A rolling cabinet holds a laser above its chiller. This is the structural side, used left and right, so 120 a year for 60 cabinets. Heights are from the ground, depths from the cabinet's front.

- The cabinet is 1,000 mm deep. Its floor plate lies at 76 mm and is 5 mm thick, and its roof is at 902 mm. The front sheet slopes back at 45° over the top 40 mm.
- A shelf with its top at 520 mm and 25 mm edges turned down is welded to this part. It carries the 36 kg laser.
- Chiller (640 long, 350 high, from 240 mm back) and laser (700 long, 150 high, from 210 mm back) must go in and out sideways, lifted 50 mm.
- Tapped bosses 12 mm across for an outer panel are welded on at depths of 128 and 888 mm and heights of 110 and 830 mm.

A flat 3 mm sheet is enough, because floor, shelf, roof, front and rear are all welded to it and brace it. With no folds, the same laser-cut blank serves both sides.

Two windows, each 860 mm long, let the units through. The lower one runs from 126 to 490 mm: the chiller, lifted 50 mm off its floor, spans 131 to 481 mm. The upper one runs from 540 to 812 mm, and the lifted laser spans 570 to 720 mm.

Between them stays a bar 50 mm high for the shelf's edge. Half the laser's weight, 177 N spread over 860 mm, bends it with 19,000 N mm, or 15 MPa. The rails below and above are 50 and 90 mm high and take the panel bosses. The posts are 70 mm wide. Window corners have a 12 mm radius, and the top front corner is cut at 45° to follow the front sheet.

The part in build123d (millimetres):

```python
"""Side frame."""

import math
from collections import namedtuple
from build123d import *

Facing = namedtuple("Facing", "side box top bottom")
Pocket = namedtuple("Pocket", "side box radius top bottom")
Contour = namedtuple("Contour", "side box radius top bottom")
Groove = namedtuple("Groove", "side at d top")
Holes = namedtuple("Holes", "side points d top bottom kind sink", defaults=("through", 0))  # or blind, jigged (blind, by a twist drill), flat, seat (flat and fine-bored), reamed, tapped, tapped through, threaded (a bore)
Sheet = namedtuple("Sheet", "flat thickness bends", defaults=((),))  # bends: (side, line, angle), outermost first
CENTRE = (0, 0)
PITCH = {3: 0.5, 4: 0.7, 5: 0.8, 6: 1, 8: 1.25, 10: 1.5, 12: 1.75, 16: 2, 20: 1, 22: 1.5, 25: 1.5, 25.4: 25.4 / 32, 36: 1.5}
DRILL_POINT, JIG_POINT = 140, 118
TAP_RUN_OUT = 2.5  # pitches drilled beyond a blind thread
GROOVE_WIDTH = 4
GROOVE_DEPTH = 2.4
BEND_K = 0.38


def polar(radius, angle, at=CENTRE):
    return (at[0] + radius * math.cos(math.radians(angle)), at[1] + radius * math.sin(math.radians(angle)))


def rectangle(a0, a1, b0, b1):
    return [(a0, b0), (a1, b0), (a1, b1), (a0, b1)]


def sleeve(bore, d, low, high):
    return [(bore, low), (d, low), (d, high), (bore, high)]


def allowance(thickness, angle=90):
    """Flat length of a bend whose inside radius is one thickness."""
    return math.radians(abs(angle)) * thickness * (1 + BEND_K)


CABINET_DEPTH = 1000
CABINET_FLOOR = 76
CABINET_BROW = 862
CABINET_TOP = 902
FRAME = 3
CUT = Mode.SUBTRACT


def point(side, level, at=CENTRE):
    a, b = at[:2]
    return Vector({"X": (level, a, b), "Y": (a, level, b), "Z": (a, b, level)}[side[-1]])


def sign(side):
    return -1 if side[0] == "-" else 1


def spot(side, level, at=CENTRE, angle=0):
    """A place on a side: z looks out of it, and x lies at `angle` in the side's own two coordinates."""
    return Plane(point(side, level, at), x_dir=point(side, 0, polar(1, angle)), z_dir=point(side, sign(side))).location


def sketch(axis, level, corners, radius=0):
    """A polygon with rounded corners, across an axis. A radius shrinks where its sides are too short for it."""
    places = [point(axis, level, corner) for corner in corners]
    if not any(corner[2] if len(corner) > 2 else radius for corner in corners):
        return Face(Wire.make_polygon(places))
    ways = [((places[k - 1] - p).normalized(), (places[(k + 1) % len(places)] - p).normalized()) for k, p in enumerate(places)]
    halves = [math.radians(back.get_angle(on)) / 2 for back, on in ways]
    wanted = [(corner[2] if len(corner) > 2 else radius) / math.tan(half) for corner, half in zip(corners, halves)]
    turns = []
    for k, (p, (back, on), half) in enumerate(zip(places, ways, halves)):
        if not wanted[k]:
            turns.append([p])
            continue
        run = wanted[k] * min(1, *(0.98 * (places[j] - p).length / (wanted[j] + wanted[k]) for j in (k - 1, (k + 1) % len(places))))
        turns.append([p + back * run, p + (back + on).normalized() * run * (1 / math.cos(half) - math.tan(half)), p + on * run])
    edges = []
    for turn, following in zip(turns, turns[1:] + turns[:1]):
        edges += [Edge.make_three_point_arc(*turn)] if len(turn) > 1 else []
        edges.append(Edge.make_line(turn[-1], following[0]))
    return Face(Wire(edges))


def inset(corners, by, radius=0):
    """An anticlockwise outline moved inward all round."""
    places, moved = [complex(*corner[:2]) for corner in corners], []
    for k, (p, corner) in enumerate(zip(places, corners)):
        before, after = (1j * side / abs(side) for side in (p - places[k - 1], places[(k + 1) % len(places)] - p))
        q = p + by * (before + after) / (1 + (before * after.conjugate()).real)
        moved.append((q.real, q.imag, max((corner[2] if len(corner) > 2 else radius) - by, 2)))
    return moved


def tap_drill(d):
    return round(d - PITCH[d] + 0.01, 1)


def hole_profile(cut):
    """A hole from its mouth down, as a turned profile."""
    depth, cone = abs(cut.top - cut.bottom), 0.5 / math.tan(math.radians((JIG_POINT if cut.kind == "jigged" else DRILL_POINT) / 2))
    mouth = [(0, 0), (cut.sink, 0), (cut.d, (cut.d - cut.sink) / 2)] if cut.sink else [(0, 0), (cut.d, 0)]
    if cut.kind in ("tapped", "reamed"):
        drill, beyond = (tap_drill(cut.d), TAP_RUN_OUT * PITCH[cut.d]) if cut.kind == "tapped" else (cut.d - 0.2, 1)
        return [*mouth, (cut.d, -depth), (drill, -depth), (drill, -depth - beyond), (0, -depth - beyond - cone * drill)]
    return [*mouth, (cut.d, -depth), (0, -depth - (cone * cut.d if cut.kind in ("blind", "jigged") else 0))]


def cutters(cut):
    """What one machined feature takes away."""
    if isinstance(cut, (Facing, Pocket, Contour)):
        outline = sketch(cut.side, cut.top, rectangle(*cut.box), getattr(cut, "radius", 0))
        if isinstance(cut, Contour):
            outline = Face(sketch(cut.side, cut.top, inset(rectangle(*cut.box), -20)).outer_wire(), [outline.outer_wire()])
        return [Solid.extrude(outline, point(cut.side, cut.bottom - cut.top))]
    if isinstance(cut, Holes):
        profile = hole_profile(cut)
    elif isinstance(cut, Groove):
        profile = sleeve(cut.d - GROOVE_WIDTH, cut.d + GROOVE_WIDTH, -GROOVE_DEPTH, 0)
    else:
        depth = abs(cut.top - cut.bottom)
        profile = [(0, 0), *([(cut.d + 2 * cut.lead, 0)] if cut.lead else []), (cut.d, -cut.lead), (cut.d, -depth), (0, -depth)]
    hole = Solid.revolve(Rot(0, 0, 200) * sketch("Y", 0, [(d / 2, level) for d, level in profile]), 360, Axis.Z)
    return [spot(cut.side, cut.top, at) * hole for at in (cut.points if isinstance(cut, Holes) else [cut.at])]


def machine(cuts, tilt=0, swing=0):
    """Takes the machined features off the piece in hand. They may be given on the piece as turned about z by `tilt`, or about y by `swing`."""
    if cuts:
        add([solid for cut in cuts for solid in cutters(cut)], rotation=(0, -swing, -tilt), mode=CUT)


def blank(corners, radius=0, holes=(), windows=()):
    """A flat blank. Holes are (diameter, points), windows are (corners, radius)."""
    inner = [Wire.make_circle(d / 2, Plane((*at, 0))) for d, points in holes for at in points]
    return Face(sketch("Z", 0, corners, radius).outer_wire(), inner + [sketch("Z", 0, *window).outer_wire() for window in windows])


def fold(sheet):
    """Adds a blank, bent at a radius of one thickness."""
    whole, t, bent, far = sheet.flat(), sheet.thickness, [], 3000
    level, raised = [], []
    for wire in whole.inner_wires():
        on_flange = any((wire.start_point() - point(side, line)).dot(point(side, sign(side))) > 0 for side, line, _ in sheet.bends)
        (raised if on_flange else level).append(wire)
    flat = Face(whole.outer_wire(), raised)
    for side, line, angle in sheet.bends:
        frame = Plane(point(side, line), x_dir=point(side, sign(side)), z_dir=(0, 0, 1))
        half = allowance(t, angle) / 2
        zone, leg, flat = ((flat & frame * sketch("Z", 0, rectangle(a, b, -far, far))).face() for a, b in ((-half, half), (half, far), (-far, -half)))
        hinge = Axis(frame.from_local_coords((-half, 0, 2 * t if angle > 0 else -t)), frame.y_dir * (-1 if angle > 0 else 1))
        beyond = [solid for way, solid in bent if way == side] + [Solid.extrude(leg, (0, 0, t))]
        bent = [pair for pair in bent if pair[0] != side] + [(side, solid.translate(frame.x_dir * -2 * half).rotate(hinge, abs(angle))) for solid in beyond]
        span = frame.to_local_coords(zone).bounding_box()
        bent.append((side, Solid.revolve(frame * sketch("X", -half, rectangle(span.min.Y, span.max.Y, 0, t)), abs(angle), hinge)))
    add([Solid.extrude(Face(flat.outer_wire(), level), (0, 0, t)), *[solid for _, solid in bent]], clean=False)


BROW = CABINET_TOP - CABINET_BROW
SIDE_FRAME_SHEET = Sheet(lambda: blank([(0, CABINET_FLOOR), (CABINET_DEPTH, CABINET_FLOOR), (CABINET_DEPTH, CABINET_TOP), (BROW, CABINET_TOP), (0, CABINET_BROW)], 0,
                                       [], [(rectangle(70, 930, 126, 490), 12), (rectangle(70, 930, 540, 812), 12)]), FRAME)
sheet = SIDE_FRAME_SHEET
cuts = ()

with BuildPart() as piece:
    fold(sheet)
    machine(cuts)

result = piece.part
```
